- Closes a small position servo, carries its mounting ears and holds the upper ends of its gear axes.
- Datum: centre of the gear deck's top face, z up. The deck is 38.3 × 18.3 × 1.7 mm. Round it lies a 0.8 mm cord gasket, on a 40 × 20 mm metal body.
- x 9.6: bearing 13 × 3.5 mm from z 11.1; above it a 6 × 0.8 mm O-ring on a 6 mm shaft. Horns need the case below z 17.
- x −1.2: bush 5.5 mm, 5.59 over its knurl, z 10.9 to 14.3. x −10.2: bush 4 mm, 4.09 over its knurl, z 11 to 13.
- Room for gears: 17.3 mm across at x 9.6, to z 8.1; 15.7 at x −1.2, to z 10.8; 15 at x −10.2, to z 10.9.
- Case screws, 2 mm, from below at ±17.3, ±7.2; tips at z 6.
- Mounting plate at z 1.8; four 4.5 mm rubber bushes on 48.5 × 9.8 mm, slid in from the ends.
- Stall: 535 N on the bearing, 370 N on the 5.5 mm bush.
- −10 to 60 °C, splashes; 50,000 a year.

One moulding in PA6-GF30 combines ears, gear room and seats, and 50,000 a year pays for its mould.

The seats must line up with the deck below. The skirt clears the deck by 0.05 mm a side, and eight small ribs, each with 0.03 mm of grip, centre it. The bearing seat is 13.04 mm wide, with six crush ribs that reach in to 12.91 mm.

The middle bush presses on the nylon with 370/(5.5 × 2.65) = 25 MPa. Pockets core out the roof round the seats and leave 1.6 mm under the plateau, or 1.3 mm under the label recess. A 1.6 mm cross rib carries the bush's side force to both walls.

Above the bearing, a 7.36 mm gland squeezes the O-ring by 14%. The screws form their threads in 1.7 mm pilots and reach 6 mm into the bosses. Beside the largest gear the side walls thin to about 1 mm. The ears are 2.5 mm thick, and 2.4 mm slots let the rubber bushes in.

The model, in FreeCAD:

```python
"""Top case. Origin: the middle of the shoulder that bears on the deck. The heights among the constants count from the servo's underside, 25.2 below it."""

import math
import FreeCAD as App
import Part
from FreeCAD import Vector

BODY_L, BODY_W, BODY_R = 40, 20, 1.2
UPPER_JOINT = 23.5
GASKET_CORD, GASKET_GAP = 0.8, 0.6  # squeezed by 25%
STEP_L, STEP_W, STEP_R = BODY_L - 2 * GASKET_CORD, BODY_W - 2 * GASKET_CORD, BODY_R - GASKET_CORD
DECK_PLAY = 0.1  # of the deck in the top case's skirt
REGISTER_X, REGISTER_Y, REGISTER_R, REGISTER_GRIP = 15, 5.5, 0.4, 0.03  # eight ribs take up that play, and line up the seats of the gear train
SCREW_X, SCREW_Y = 17.3, 7.2  # case screws
SCREWS = [(sx * SCREW_X, sy * SCREW_Y) for sx in (-1, 1) for sy in (-1, 1)]
SCREW_PILOT = 1.7
OUTPUT_X = 9.6
FIRST_PINION, SECOND_WHEEL = dict(module=0.3, teeth=11), dict(module=0.3, teeth=49)
THIRD_PINION, OUTPUT_WHEEL = dict(module=0.4, teeth=12), dict(module=0.4, teeth=42)
MIDDLE_X = OUTPUT_X - OUTPUT_WHEEL["module"] * (OUTPUT_WHEEL["teeth"] + THIRD_PINION["teeth"]) / 2
OUTER_X = MIDDLE_X - SECOND_WHEEL["module"] * (SECOND_WHEEL["teeth"] + FIRST_PINION["teeth"]) / 2
MIDDLE_PIN, OUTER_PIN = dict(length=15.8, z=23.5), dict(length=9.8, z=28.2)  # needle rollers to DIN 5402
PIN_END_PLAY = 0.2
MIDDLE_BUSH = dict(pin=MIDDLE_PIN, seat=5.5)  # seat: its cored hole
OUTER_BUSH = dict(pin=OUTER_PIN, seat=4)
BUSH_WALL = 1.4
UPPER_BEARING = dict(d=13, width=3.5, z=36.3, relief=10.4)  # relief: the diameter to which its seat's floor clears the inner ring
RELIEF_H = 0.15
SEAT_PLAY, CRUSH, CRUSH_RIBS, CRUSH_RIB_R = 0.04, 0.09, 6, 0.5  # crush ribs hold the outer rings
GLAND_D = 7.36
GLAND_H = 1.05
DECK_T = 1.7
DECK_TOP = UPPER_JOINT + DECK_T
EAR_SPAN, EAR_W, EAR_R = 55.8, 19.7, 2
EAR_Z, EAR_T = 27, 2.5
MOUNT_X, MOUNT_Y, MOUNT_D, MOUNT_SLOT, MOUNT_BLEND = 48.5, 9.8, 4.5, 2.4, 0.5  # standard servo bay
EJECTOR_D, EJECTOR_DEPTH = 3.4, 0.15  # a round sinking under each ear
EAR_RIB_END, EAR_RIB_W, EAR_RIB_H = 22.7, 1.3, 2.7
SHOULDER_Z, TIER_Z, PLATEAU_Z, BOSS_Z = 37.8, 39.2, 40.6, 41.3  # heights
SIDE_DRAFT, SHOULDER_R = 2, 0.4
TIER_W, TIER_END, TIER_END_R = 17.2, 19, 1.2
PLATEAU_W, RAMP_FOOT, RAMP_HEAD = 16, -18, -13.8
BOSS_D, BOSS_EDGE, SHAFT_HOLE = 13.6, 0.3, 6.2
LABEL_X, LABEL_L, LABEL_W, LABEL_DEPTH, LABEL_SLOPE = -7.5, 10.4, 14.2, 0.3, 35
DIMPLE_X, DIMPLE_D, DIMPLE_RING_D, DIMPLE_EYE_D = -0.3, 3.2, 2.4, 1.3
ROOM_L, ROOM_W, ROOM_TOP, ROOM_DRAFT = 37.2, 17, 36.4, 0.5  # gear room
GEAR_ROOM_D, GEAR_ROOM_TOP = 17.7, 33.9
POCKET_FROM, POCKET_TO, POCKET_W, POCKET_TOP, POCKET_RIB, CROSS_RIB = -16, 4, 13, 39, 1, 1.6
SCREW_BOSS_D, PILOT_TOP = 4, 35.5


def seat_floor(pin):
    """The height to which a pin's bush is pressed into the top case."""
    return pin["z"] + pin["length"] + PIN_END_PLAY


def inset(height, draft):
    """How far a drafted wall leans in over a height."""
    return abs(height) * math.tan(math.radians(draft))


def rectangle(length, width, z, radius=0, x=0, y=0):
    """A level rectangular wire about (x, y), with round corners if a radius is given."""
    a, b = length / 2 - radius, width / 2 - radius
    centres = [Vector(x + sx * a, y + sy * b, z) for sx, sy in ((1, 1), (-1, 1), (-1, -1), (1, -1))]
    if not radius:
        return Part.makePolygon(centres + centres[:1])
    arcs = [Part.makeCircle(radius, centre, Vector(0, 0, 1), 90 * i, 90 * i + 90) for i, centre in enumerate(centres)]
    edges = []
    for i, arc in enumerate(arcs):
        edges.append(Part.LineSegment(arcs[i - 1].Vertexes[-1].Point, arc.Vertexes[0].Point).toShape())
        edges.append(arc)
    return Part.Wire(edges)


def block(length, width, bottom, top, x=0, y=0):
    """A box whose plan is centred on (x, y)."""
    return Part.makeBox(length, width, top - bottom, Vector(x - length / 2, y - width / 2, bottom))


def disc(d, bottom, top, x=0, y=0):
    """An upright cylinder between two heights."""
    return Part.makeCylinder(d / 2, top - bottom, Vector(x, y, bottom))


def rounded_block(length, width, radius, bottom, top):
    """A box with round upright edges."""
    return Part.Face(rectangle(length, width, bottom, radius)).extrude(Vector(0, 0, top - bottom))


def drafted_block(length, width, start, end, draft, radius=0, x=0):
    """A block that narrows from its start to its end, which may lie below."""
    lean = inset(end - start, draft)
    end_radius = radius - lean if radius else 0
    return Part.makeLoft([rectangle(length, width, start, radius, x),
                          rectangle(length - 2 * lean, width - 2 * lean, end, end_radius, x)], True, True)


def drafted_disc(d, start, end, draft, x):
    """A disc that narrows from its start to its end, which may lie below."""
    return Part.makeCone(d / 2, d / 2 - inset(end - start, draft), abs(end - start),
                         Vector(x, 0, start), Vector(0, 0, math.copysign(1, end - start)))


def slab(points, width):
    """A side view, given by x and z, made as wide as that about the middle plane."""
    outline = [Vector(x, -width / 2, z) for x, z in points]
    return Part.Face(Part.makePolygon(outline + outline[:1])).extrude(Vector(0, width, 0))


def corner_cuts(radius, z):
    """Plan of the four screw bosses: round-cornered squares about the case screws, which run out past both outer faces."""
    return [rectangle(4 * radius, 4 * radius, z, radius, x + math.copysign(radius, x), y + math.copysign(radius, y))
            for x, y in SCREWS]


def mouthed_hole(d, depth, lead=0.3, draft=0):
    """A cored hole that runs up from z = 0, with a lead-in at its mouth."""
    points = [(0, 0), (d / 2 + lead, 0), (d / 2, lead), (d / 2 - inset(depth, draft), depth), (0, depth), (0, 0)]
    profile = Part.Face(Part.makePolygon([Vector(x, 0, z) for x, z in points]))
    return profile.revolve(Vector(0, 0, 0), Vector(0, 0, 1), 360)


def bearing_seat(bearing, depth):
    """A cored seat that runs up from z = 0, with crush ribs, and a floor that only the outer ring touches."""
    seat = mouthed_hole(bearing["d"] + SEAT_PLAY, depth)
    reach = (bearing["d"] - CRUSH) / 2 + CRUSH_RIB_R
    for i in range(CRUSH_RIBS):
        angle = 2 * math.pi * i / CRUSH_RIBS
        seat = seat.cut(disc(2 * CRUSH_RIB_R, 0.5, depth, reach * math.cos(angle), reach * math.sin(angle)))
    return seat.fuse(disc(bearing["relief"], depth, depth + RELIEF_H))


def ceiling_pockets():
    """They core out the top case's roof round its seats, and follow the ramp. A cross rib takes the side force of the middle pin to both walls."""
    pockets = block(POCKET_TO - POCKET_FROM, POCKET_W, ROOM_TOP, POCKET_TOP, (POCKET_FROM + POCKET_TO) / 2)
    pockets = pockets.cut(block(BODY_L, POCKET_RIB, ROOM_TOP, POCKET_TOP))
    pockets = pockets.cut(block(CROSS_RIB, BODY_W, ROOM_TOP, POCKET_TOP, MIDDLE_X))
    for x, seat in ((OUTPUT_X, UPPER_BEARING["d"]), (MIDDLE_X, MIDDLE_BUSH["seat"]), (OUTER_X, OUTER_BUSH["seat"])):
        pockets = pockets.cut(disc(seat + 2 * BUSH_WALL, ROOM_TOP, POCKET_TOP, x))
    pockets = pockets.makeFillet(0.4, [e for e in pockets.Edges if e.BoundBox.ZLength > 0.1])
    knee = RAMP_HEAD + 0.4
    fall = (knee - RAMP_FOOT) * (PLATEAU_Z - SHOULDER_Z) / (RAMP_HEAD - RAMP_FOOT)
    return pockets.cut(slab([(knee, POCKET_TOP), (RAMP_FOOT, POCKET_TOP), (RAMP_FOOT, POCKET_TOP - fall)], 2 * BODY_W))


skirt = UPPER_JOINT + GASKET_GAP
ear_top = EAR_Z + EAR_T
waist = drafted_block(BODY_L, BODY_W, EAR_Z, SHOULDER_Z, SIDE_DRAFT, BODY_R)
waist = waist.makeFillet(SHOULDER_R, [e for e in waist.Edges if e.CenterOfMass.z > SHOULDER_Z - 0.01])
case = waist.fuse(rounded_block(BODY_L, BODY_W, BODY_R, skirt, EAR_Z))

# mounting ears, each with two open holes and a rib
ears = rounded_block(EAR_SPAN, EAR_W, EAR_R, EAR_Z, ear_top)
for sx in (-1, 1):
    for sy in (-1, 1):
        ears = ears.cut(disc(MOUNT_D, EAR_Z, ear_top, sx * MOUNT_X / 2, sy * MOUNT_Y / 2))
        ears = ears.cut(block(EAR_SPAN - MOUNT_X, MOUNT_SLOT, EAR_Z, ear_top, sx * EAR_SPAN / 2, sy * MOUNT_Y / 2))
ears = ears.makeFillet(MOUNT_BLEND, [
    e for e in ears.Edges
    if e.BoundBox.ZLength > 0.1
    and MOUNT_X < 2 * abs(e.CenterOfMass.x) < EAR_SPAN - EAR_R
    and abs(abs(e.CenterOfMass.y) - MOUNT_Y / 2) < MOUNT_D / 2
])
for sx in (-1, 1):
    ears = ears.cut(disc(EJECTOR_D, EAR_Z, EAR_Z + EJECTOR_DEPTH, sx * MOUNT_X / 2))
root = BODY_L / 2 - 0.6
ear_rib = slab([(-EAR_RIB_END, ear_top), (EAR_RIB_END, ear_top), (root, ear_top + EAR_RIB_H), (-root, ear_top + EAR_RIB_H)], EAR_RIB_W)
case = case.fuse(ears).fuse(ear_rib)

# tier, plateau and ramp over the gears
tier = Part.Face(Part.makePolygon([
    Vector(-TIER_END, -TIER_W / 2, SHOULDER_Z),
    Vector(-TIER_END, TIER_W / 2, SHOULDER_Z),
    Vector(-TIER_END, PLATEAU_W / 2, TIER_Z),
    Vector(-TIER_END, -PLATEAU_W / 2, TIER_Z),
    Vector(-TIER_END, -TIER_W / 2, SHOULDER_Z),
])).extrude(Vector(2 * TIER_END, 0, 0))
tier = tier.makeFillet(TIER_END_R, [
    e for e in tier.Edges if e.CenterOfMass.x > TIER_END - 0.01 and e.CenterOfMass.z > TIER_Z - 0.01
])
near, far = Vector(OUTPUT_X, -PLATEAU_W / 2, TIER_Z), Vector(OUTPUT_X, PLATEAU_W / 2, TIER_Z)
sides = Part.makePolygon([far, Vector(-TIER_END, PLATEAU_W / 2, TIER_Z), Vector(-TIER_END, -PLATEAU_W / 2, TIER_Z), near])
end = Part.Arc(near, Vector(OUTPUT_X + PLATEAU_W / 2, 0, TIER_Z), far).toShape()
plateau = Part.Face(Part.Wire(sides.Edges + [end])).extrude(Vector(0, 0, PLATEAU_Z - TIER_Z))
crown = tier.fuse(plateau).cut(slab([(RAMP_HEAD, PLATEAU_Z), (RAMP_FOOT, SHOULDER_Z), (-BODY_L / 2, SHOULDER_Z), (-BODY_L / 2, PLATEAU_Z)], BODY_W))
boss = drafted_disc(BOSS_D, PLATEAU_Z, BOSS_Z, SIDE_DRAFT, OUTPUT_X)
boss = boss.makeFillet(BOSS_EDGE, [e for e in boss.Edges if e.CenterOfMass.z > BOSS_Z - 0.01])
case = case.fuse(crown).fuse(boss).removeSplitter()

# label recess and the ringed dimple beside it
label_floor = PLATEAU_Z - LABEL_DEPTH
case = case.cut(drafted_block(LABEL_L, LABEL_W, PLATEAU_Z, label_floor, LABEL_SLOPE, x=LABEL_X))
dimple = drafted_disc(DIMPLE_D, PLATEAU_Z, label_floor, LABEL_SLOPE, DIMPLE_X)
ring = drafted_disc(DIMPLE_RING_D, label_floor, PLATEAU_Z, LABEL_SLOPE, DIMPLE_X)
case = case.cut(dimple.cut(ring))
case = case.cut(drafted_disc(DIMPLE_EYE_D, PLATEAU_Z, label_floor, LABEL_SLOPE, DIMPLE_X))

# ribbed rebate for the deck, then the gear room and the pockets in its ceiling
rebate = rounded_block(STEP_L, STEP_W, STEP_R, skirt, DECK_TOP)
out = 2 * (REGISTER_R - REGISTER_GRIP) - DECK_PLAY
for length, width in ((2 * REGISTER_X, STEP_W + out), (STEP_L + out, 2 * REGISTER_Y)):
    for sx in (-1, 1):
        for sy in (-1, 1):
            rebate = rebate.cut(disc(2 * REGISTER_R, skirt, DECK_TOP, sx * length / 2, sy * width / 2))
case = case.cut(rebate)
room = drafted_block(ROOM_L, ROOM_W, DECK_TOP, ROOM_TOP, ROOM_DRAFT)
foot_radius = SCREW_BOSS_D / 2 - inset(ROOM_TOP - DECK_TOP, ROOM_DRAFT)
for foot, head in zip(corner_cuts(foot_radius, DECK_TOP), corner_cuts(SCREW_BOSS_D / 2, ROOM_TOP)):
    room = room.cut(Part.makeLoft([foot, head], True, True))
case = case.cut(room)
case = case.cut(drafted_disc(GEAR_ROOM_D, DECK_TOP, GEAR_ROOM_TOP, ROOM_DRAFT, OUTPUT_X))
case = case.cut(ceiling_pockets())

# seats of the bushes, the bearing and the shaft ring; pilots of the case screws
for x, seated in ((MIDDLE_X, MIDDLE_BUSH), (OUTER_X, OUTER_BUSH)):
    seat = mouthed_hole(seated["seat"], seat_floor(seated["pin"]) - ROOM_TOP)
    case = case.cut(seat.translated(Vector(x, 0, ROOM_TOP)))
floor = UPPER_BEARING["z"] + UPPER_BEARING["width"]
case = case.cut(bearing_seat(UPPER_BEARING, floor - ROOM_TOP).translated(Vector(OUTPUT_X, 0, ROOM_TOP)))
for hole in (mouthed_hole(GLAND_D, GLAND_H - RELIEF_H, 0.2), mouthed_hole(SHAFT_HOLE, BOSS_Z - floor)):
    case = case.cut(hole.translated(Vector(OUTPUT_X, 0, floor + RELIEF_H)))
for x, y in SCREWS:
    pilot = mouthed_hole(SCREW_PILOT, PILOT_TOP - DECK_TOP, 0.2, ROOM_DRAFT)
    case = case.cut(pilot.translated(Vector(x, y, DECK_TOP)))

result = case.removeSplitter().translated(Vector(0, 0, -DECK_TOP))
Part.show(result)
```
